The knee joints of a wearable seat turn on hollow steel pins. Each pin needs something at both ends to keep it in its plastic bores.

What it meets:
- the pin: a tube 12 mm outside, tapped M10 × 1 for 8 mm from each end;
- the plastic: a 12.2 bore, whose face lies 0.1 below the tube's end; at the knee, a recess 15.6 across surrounds it;
- beside some of the pins another part passes, so no more than 3 mm may stand above the tube's end.

What it must do:
- stop the pin from wandering sideways, without clamping the plastic;
- tighten with a common hexagon key while a second key holds the far end;
- stay tight through years of small knee movements, in sweat and damp.

There are eight in each product, or 160,000 a year.

At 160,000 a year, a small headed part with a rolled thread belongs on a cold header. Bolt steel 23MnB4 heads well and is then tempered to 28 HRC and plated with black zinc against sweat.

The head is 15 across: wide enough to cover the 12.2 bore, and 0.3 clear all round in the recess. It is only 1.4 high, well within the 3 mm allowed. Its underside is flat and seats on the tube's end, so tightening loads steel against steel and the plastic keeps its 0.1 of float.

A head this low can't hold a socket by itself. The 5 mm hexagon is therefore 4 deep and runs 2.6 down into the shank. The shank is 6 long and stops short of the end of the 8 mm thread. A short neck under the head lets it seat fully. The pin's thread runs right up to the tube's end and is only about 8.9 across its crests, so a neck left at the blank's 9.35 couldn't enter, and the head would stop nearly 1 short. The neck is therefore 8.6 thick, which still leaves 1.4 of steel outside the hexagon's corners. A header can't form a neck thinner than the shank below it, so this one is turned in before the thread is rolled, one more operation on each screw. A locking patch on the thread keeps the pair from working loose.

The part in build123d (millimetres):

```python
"""Pin screw."""

from build123d import *

AXLE_THREAD = 10
AXLE_PITCH = 1
SCREW_L, SCREW_HEAD_D, SCREW_HEAD_H, SCREW_KEY, SCREW_SOCKET = 6, 15, 1.4, 5, 4
SCREW_BLANK = AXLE_THREAD - 0.65 * AXLE_PITCH
SCREW_NECK = AXLE_THREAD - 1.4 * AXLE_PITCH  # turned in, it passes the crests of the pin's thread


def outline(plane, *corners):
    """A closed outline; a corner's third number rounds it."""
    with BuildSketch(plane) as sketch:
        Polygon(*[corner[:2] for corner in corners], align=None)
        for corner in corners:
            if len(corner) > 2:
                fillet(sketch.vertices().sort_by_distance((*corner[:2], 0))[0], corner[2])
    return sketch.sketch


def screw_profile(thread):
    """Radius and height round a pin screw whose threaded length has that diameter; its low head bears on z = 0."""
    r, blank, neck = SCREW_HEAD_D / 2, SCREW_BLANK / 2, SCREW_NECK / 2
    shank = [(blank - 0.3, -SCREW_L), (thread / 2, 0.6 - SCREW_L), (thread / 2, -AXLE_PITCH), (neck, 0.2 - AXLE_PITCH), (neck, 0)]
    return [(0, -SCREW_L), *shank, (r, 0), (r, SCREW_HEAD_H - 0.6), (r - 1, SCREW_HEAD_H), (0, SCREW_HEAD_H)]


with BuildPart() as screw:
    revolve(outline(Plane.XZ, *screw_profile(AXLE_THREAD)))
    with BuildSketch(Plane.XY.offset(SCREW_HEAD_H)):
        RegularPolygon(SCREW_KEY / 2, 6, major_radius=False)
    extrude(amount=-SCREW_SOCKET, mode=Mode.SUBTRACT)

result = screw.part
```
